- Carries an encoder's glass disc and a small ring magnet on the end of a motor shaft.
- Datum: a shoulder on the shaft, 12 mm across. Beyond it a stub of 6.98 mm stands 4 mm out, with an M3 thread in its end.
- Disc: bore 8 mm, 34 mm across, 1 mm thick; its near face belongs 6.3 mm from the datum.
- Magnet: bore 8 mm, 12 mm across, 1 mm thick, directly on the disc.
- A fixed shield with a 14 mm hole surrounds the part from 0.5 to 1.3 mm; a circuit board lies at 9.1 mm.
- On the shield lies a fixed base with a 20 mm hole, up to 3.1 mm. Its lamp tower begins 10.9 mm from the axis, reaches 5.8 mm with its grating, and shines through the disc's track at 14.5 mm radius.
- M3 screw with a button head, 5.7 mm wide and 1.65 mm high.
- The angle to the shaft is set once, at assembly.
- 6000 rpm, about 90 °C; 50,000 a year.

Any error between bore and disc seat shows up in the position signal. Bore, seat and neck are therefore turned in one chucking, from 6061 bar; only the screw's seat is sunk afterwards.

The body is 12 mm across and passes the shield with 1 mm to spare. An 18 mm flange, 1.5 mm thick, gives the glass a broad face for its glue. The 7.95 mm neck is centre enough for the magnet, which only counts turns, but not for the disc: 0.05 mm of play lets it lie 0.025 mm off centre, and at the track that is 0.025 / 14.5 rad, or 0.1°. The disc is therefore centred by its track, under a microscope and with the hub turning about its bore, before the glue sets. The bore's own play on the 6.98 mm stub, 0.02 mm, is not cured by this: it can still put the disc 0.01 mm off the shaft's axis, or 0.04° at the track.

The 7 mm bore is plain, so the hub can be turned to the right angle before screw and retaining compound hold it. It is 4.5 mm deep, 0.5 mm more than the stub, so the hub seats on the shoulder.

The screw's head lies in a recess 6 mm wide and 1.7 mm deep. Nothing stands above the hub's 8.3 mm, and the board stays 0.8 mm clear.

CAD program (CadQuery, mm):

```python
"""Disc hub."""

import cadquery as cq

LEAD_IN = 0.3
STUB_D = 7
STUB_AT = 118.5
STUB_L = 4
DISC_AT = 124.8
DISC_T = 1
DISC_HUB_D, DISC_FLANGE_D, DISC_FLANGE_T = 12, 18, 1.5
COUNT_MAGNET, CENTRE_SEAT = (8, 12, 1), (6, 1.7)
CLEAR = {2: 2.3, 2.5: 2.8, 3: 3.4}


def half_section(points):
    """The half section (r, z) of a round feature."""
    return cq.Workplane("XZ").polyline(points).close()


def mouth(bore, face, way, depth):
    """A bore's side from its chamfered mouth inward."""
    return [(bore / 2 + LEAD_IN, face), (bore / 2, face + way * LEAD_IN), (bore / 2, face + way * depth)]


DISC_SEAT = DISC_AT - STUB_AT
DISC_HUB_L = DISC_SEAT + DISC_T + COUNT_MAGNET[2]
CENTRE_SCREW_SEAT = DISC_HUB_L - CENTRE_SEAT[1]


def disc_hub_outside():
    neck, under = (COUNT_MAGNET[0] - 0.05) / 2, DISC_SEAT - DISC_FLANGE_T
    return [
        (DISC_HUB_D / 2, 0),
        (DISC_HUB_D / 2, under),
        (DISC_FLANGE_D / 2, under),
        (DISC_FLANGE_D / 2, DISC_SEAT),
        (neck, DISC_SEAT),
        (neck, DISC_HUB_L - LEAD_IN),
        (neck - LEAD_IN, DISC_HUB_L),
    ]


hub = half_section([
    *disc_hub_outside(),
    (CENTRE_SEAT[0] / 2, DISC_HUB_L),
    (CENTRE_SEAT[0] / 2, CENTRE_SCREW_SEAT),
    (CLEAR[3] / 2, CENTRE_SCREW_SEAT),
    (CLEAR[3] / 2, STUB_L + 0.5),
    *mouth(STUB_D, 0, 1, STUB_L + 0.5)[::-1],
]).revolve(360, (0, 0, 0), (0, 1, 0))

result = hub
```
